A crank swings a ball launcher's head from side to side through this link. If someone holds the head, the link must release the crank and later take it back unaided.

- Datum: the link's underside, z = 0. Crank pin and lever screw are 38.1 mm apart.
- Crank pin: 4.6 mm across, on a 5.3 mm radius. The crank's underside is at z = 4.3; a 6 mm washer closes the pin at z = -0.2.
- Lever screw: 4 mm shoulder, free between z = 3.25 and 5.25. Below it lies the lever, 7.4 mm wide, at 90° to the link, give or take 20°, or 30° while the pin is out of its seat.
- Normal load: under 5 N, 30 turns of the crank (60 strokes) a minute, no grease.
- Release at roughly 20 to 40 N, pushing or pulling. With the head still held, the crank keeps turning.
- Head: it turns with the lever, whose screw is 16 mm from the head's axis. Fixed stops halt it at 20° to either side, just past the 19.3° that the crank gives it.
- Indoor air, dry to humid.
- Yearly need: 20,000.

A held link and a turning crank mean that the pin must travel up to twice its radius, 10.6 mm, either way, and 10.8 mm if the head is held at a stop. So the pin's seat lies in the middle of a long slot that runs 10.5 mm to each side. The play at the pin and the lever screw adds 0.25 mm, and the last 0.05 mm turns the held head back from its stop by 0.2°.

The seat is 4.85 mm wide, and a 3.4 mm throat on each side keeps the 4.6 mm pin in it. To pass, the pin spreads the two 2.2 mm rails by 0.6 mm each. Taken as clamped beams 25.9 mm long, they strain 12 x 2.2 x 0.6 / 25.9² = 2.4 %. PA6 bears that again and again, and runs dry on the pin. Its price is moisture: I expect release at about 40 N dry and 20 N in room air, to be tested.

At the lever the eye is only 1.5 mm thick and raised to z = 3.5 to 5, so it passes over the lever while the bar stays level with the crank pin. A 13 mm round relief clears the lever's swing. All of this moulds in a plain two-part tool.

The model, in CadQuery:

```python
"""Sweep rod. The crank pin sits between two throats of a slot: if the head is forced aside, the pin snaps out and spares the gearmotor.
Once the head is let go, the next stroke runs it against its stop, and the crank drives the pin back into its seat."""

import math
import cadquery as cq

PLAY = 0.25  # running fit between two mouldings
YAW_Y = -137
CRANK_Y, CRANK_R, LEVER_R = -96, 5.3, 16  # the stroke allows for the play of the pins and of the gearmotor's cradle
LINK_PIN_D, LINK_EYE_D, LINK_T, EYE_T, ROD_W = 4.6, 8.4, 4, 1.5, 5
LEVER_BOSS_H = 1
EYE_RELIEF_D = 13
ROD_RAIL, ROD_THROAT, ROD_SLIP = 2.2, 3.4, 10.5  # the crank pin snaps out through a throat at about 40 N while the nylon is dry, and 20 N in room air: 4 and 2 N at the muzzle
EYE_Z = LINK_T + LEVER_BOSS_H - EYE_T  # above the rod's underside
YAW_RANGE = math.degrees(math.asin(CRANK_R / LEVER_R))
LEVER_ANGLE = math.degrees(math.asin(LEVER_R * math.cos(math.radians(YAW_RANGE)) / (CRANK_Y - YAW_Y)))
ROD_L = round((CRANK_Y - YAW_Y) * math.cos(math.radians(LEVER_ANGLE)), 1)
PIVOT_D = 4

hole = LINK_PIN_D + PLAY
beyond = math.sqrt(hole ** 2 - ROD_THROAT ** 2)
slot_w = hole + 2 * ROD_RAIL
step_l = EYE_RELIEF_D / 2 + 3
eye = cq.Workplane("XY", origin=(ROD_L, 0, 0))

rod = (
    cq.Workplane("XY")
    .slot2D(2 * ROD_SLIP + slot_w, slot_w)
    .extrude(LINK_T)
    .union(cq.Workplane("XY").box(ROD_L, ROD_W, LINK_T, centered=(False, True, False)))
    .cut(cq.Workplane("XY").circle(hole / 2).extrude(LINK_T))
    .cut(
        cq.Workplane("XY")
        .rarray(ROD_SLIP + beyond, 1, 2, 1)
        .slot2D(ROD_SLIP - beyond + hole, hole)
        .extrude(LINK_T)
    )
)

# the eye steps up over the lever's boss
rod = (
    rod.union(
        cq.Workplane("XY", origin=(ROD_L - step_l, 0, 0))
        .box(step_l, ROD_W, LINK_T + LEVER_BOSS_H, centered=(False, True, False))
    )
    .union(eye.circle(LINK_EYE_D / 2).extrude(LINK_T + LEVER_BOSS_H))
    .cut(eye.circle(EYE_RELIEF_D / 2).extrude(EYE_Z))
    .cut(eye.circle((PIVOT_D + PLAY) / 2).extrude(EYE_Z + EYE_T))
)

result = rod
```
